Wanted: the driven belt wheel on the input of a robot's forearm-roll reducer, 1,000 a year.

Zero is the free end of the reducer's hollow shaft; outward is positive. The shaft is 30 mm outside and 19 inside, with four M3 threads, 10 deep, on a 24.5 mm circle. Its ball bearing begins at −2.5, behind a lip with a 38 mm bore. A cable tube, 18.2 mm across, runs through everything, and a 23 mm bush on it begins at +13.

The belt is HTD 3M, 6 wide, its middle at +8.5. The motor's wheel has 30 teeth and must turn four times for three turns of this one. The belt has to slide on from the free end with the wheel in place.

Up to 4,500 rpm, with quick reversals and 1.3 Nm at peak. Clean and dry.

A 4:3 reduction from 30 teeth needs 40, which gives a tip diameter of 3 × 40 / π − 0.76 = 37.4 mm. There are no flanges, so the belt slides on; the teeth are 7.5 long for the 6 mm belt.

The wheel reverses at motor-side speed, so low inertia matters. The belt pulls only 1.3 / 0.0191 = 68 N. Both point to aluminium, turned from bar, grooved on the mill and anodised against wear.

A 30 mm socket, 2 deep, fits over the shaft's end and centres the wheel. Its rim is 33 mm outside, so it enters the lip, and it stops 0.5 short of the bearing. The 19 mm bore clears the tube. Four M3 screws clamp a 5.75 mm web; a 31 mm counterbore sinks their heads and leaves 1.9 mm under the grooves. The wheel ends at 12.25, before the bush.

CAD program (CadQuery, mm):

```python
"""J4 pulley."""

import math
import cadquery as cq


def sin(angle):
    return math.sin(math.radians(angle))


def cos(angle):
    return math.cos(math.radians(angle))


CLEAR = 3.4
SHAFT, SHAFT_END, BORE = 30, 7.5, 19
SHAFT_CIRCLE, SHAFT_SCREWS = 24.5, 4
PILOT = 2
PITCH, TEETH = 3, 40
BELT_WIDTH = 6
BELT_PLANE = 14
PITCH_LINE = 0.38  # of an HTD 3M belt, above the tips of a pulley
GROOVE, FLARE = (1.28, 1, 0.3), 7  # an HTD groove: depth, root radius, tip radius; the 3M root is 0.09 rounder than the standard's
ELBOW_FRONT = 60.5
J4_MOTOR_FACE = 28.5
J4_HUB_FACE = ELBOW_FRONT - PILOT

# Tip radius, hub radius, start and end of the teeth, radius of the counterbore.
belt_middle = J4_HUB_FACE - SHAFT_END - J4_MOTOR_FACE - BELT_PLANE
half = BELT_WIDTH / 2 + 0.75
tip = round(PITCH * TEETH / math.pi / 2 - PITCH_LINE, 2)
hub = SHAFT / 2 + 1.5
start, end = belt_middle - half, belt_middle + half
well = round(SHAFT_CIRCLE / 2 + 3.25, 2)
seat, inside = SHAFT / 2, BORE / 2


def pulley_blank():
    """A profile of (radius, height) points, revolved about the z axis."""
    outer = [(tip, end), (tip, start), (hub, start), (hub, -PILOT)]
    inner = [(seat + 0.3, -PILOT), (seat, 0.3 - PILOT), (seat, 0), (inside, 0), (inside, start + 1), (well, start + 1), (well, end)]
    return cq.Workplane("XZ").polyline(outer + inner).close().revolve(360, (0, 0), (0, 1))


def toothed(body):
    """The grooves of an HTD pulley: round roots, flared flanks and rounded tips. One groove lies on +x."""
    depth, root, crest = GROOVE
    middle = tip - depth + root
    foot = (middle - root * sin(FLARE), root * cos(FLARE))
    mouth = (foot[0] + depth * cos(FLARE), foot[1] + depth * sin(FLARE))
    groove = (
        cq.Workplane("XY", origin=(0, 0, start))
        .moveTo(*foot)
        .threePointArc((tip - depth, 0), (foot[0], -foot[1]))
        .lineTo(mouth[0], -mouth[1])
        .lineTo(*mouth)
        .close()
        .extrude(end - start)
        .val()
    )
    grooves = cq.Workplane("XY").polarArray(0, 0, 360, TEETH).eachpoint(lambda loc: groove.moved(loc))
    return (
        body.cut(grooves)
        .edges("|Z")
        .filter(lambda e: math.hypot(e.Center().x, e.Center().y) > tip - 0.01)
        .fillet(crest)
    )


def make_j4_pulley():
    screws = (
        cq.Workplane("XY")
        .polarArray(SHAFT_CIRCLE / 2, 45, 360, SHAFT_SCREWS)
        .circle(CLEAR / 2)
        .extrude(start + 1)
    )
    return toothed(pulley_blank()).cut(screws)


result = make_j4_pulley()
```
